Conducting copper dust must not creep into a switch box where it sits on a motor. Design the seal for that joint.

The motor's pad is flat, 86 x 50. Measure from its left end and its long centre line. The box stands on four round feet, 9 across, at 12 and 77, each 16 to either side of the line; they hold its flat floor 1 mm above the pad. Through the joint rise a terminal board, 28 x 42, centred at 33, and two round earth bosses, 11 across, at 9 and 77 on the line. The box's floor has openings 0.5 larger all round than board and bosses.

The feet take all the screw force, so the seal only has to fill the gap, evenly and for years, at up to 60 °C. It must not get under the feet or over the bosses, which are bare for earthing. 500 a year.

The gap is fixed at 1 mm by the feet, so the seal must be soft and a little thicker. I choose closed-cell EPDM foam, 1.5 thick. The feet squeeze it by a third, which presses it on both faces without lifting the box. Closed cells don't let dust work through.

The outline is the whole pad, 86 x 50, with corners of 3. The openings for the bosses match those in the box's floor, 12 across. The board's opening is 28 x 42, with corners of 3, so that the board holds the foam in place. Four 10 mm holes let the feet stand directly on the pad, with 0.5 of play all round. Holes of 9 would have no play, and in an opening of 29 x 43, like the floor's, the foam could shift 0.5 round the board, which would put it up to 0.5 under the feet's rims.

The narrowest web, between the board's opening and the holes for the two nearest feet, is 2 wide. Foam that narrow is best cut in one stroke, so a steel-rule die makes outline and holes together. Such a die is cheap enough for 500 a year.

The part in CadQuery (millimetres):

```python
"""Box gasket. Closed-cell EPDM; it keeps the copper dust out between motor and box.

Origin: on the pad, below the middle of the box. The pad's left end lies at x = -53.5, its long centre line at y = 0.
"""

import cadquery as cq

MOTOR_X = 62
FRAME_FROM = 29
PAD_X = (FRAME_FROM, 115)
PAD_W = 50
BOARD_X, BOARD = 62, (28, 42, 9)                    # the terminal board
EARTH_D = 11                                        # the pad's two earth bosses; their tops are faced, and bare of paint
EARTH_BOSSES = ((38, 9), (106, 5))                  # on the pad, place and height: one for the supply's earth alone, one for the toggle's
BOX_X = 144.5
GASKET_T, GASKET_R = 1.5, 3                         # between the motor's pad and the box
STAND_D, STAND_PLAY = 9, 0.5                        # the box's feet, and how far the foam stays off them all round
PAD_SCREWS = [(x, y) for x in (41, 106) for y in (-16, 16)]                  # on the motor


def on_box(x, y):
    """A place on the motor, seen from the middle of the box."""
    return MOTOR_X + x - BOX_X, y


def openings():
    """For the terminal board, which holds the foam in place, and with play for the earth bosses."""
    return (
        cq.Workplane("XY")
        .moveTo(*on_box(BOARD_X, 0))
        .rect(BOARD[0], BOARD[1])
        .extrude(GASKET_T)
        .edges("|Z")
        .fillet(3)
        .pushPoints([on_box(x, 0) for x, _ in EARTH_BOSSES])
        .circle(EARTH_D / 2 + 0.5)
        .extrude(GASKET_T)
    )


def screw_circles(diameter):
    """Round the four screws that hold the box on the motor."""
    return (
        cq.Workplane("XY")
        .pushPoints([on_box(x, y) for x, y in PAD_SCREWS])
        .circle(diameter / 2)
        .extrude(GASKET_T)
    )


gasket = (
    cq.Workplane("XY")
    .moveTo(*on_box(sum(PAD_X) / 2, 0))
    .rect(PAD_X[1] - PAD_X[0], PAD_W)
    .extrude(GASKET_T)
    .edges("|Z")
    .fillet(GASKET_R)
    .cut(openings())
    .cut(screw_circles(STAND_D + 2 * STAND_PLAY))
)

result = gasket
```
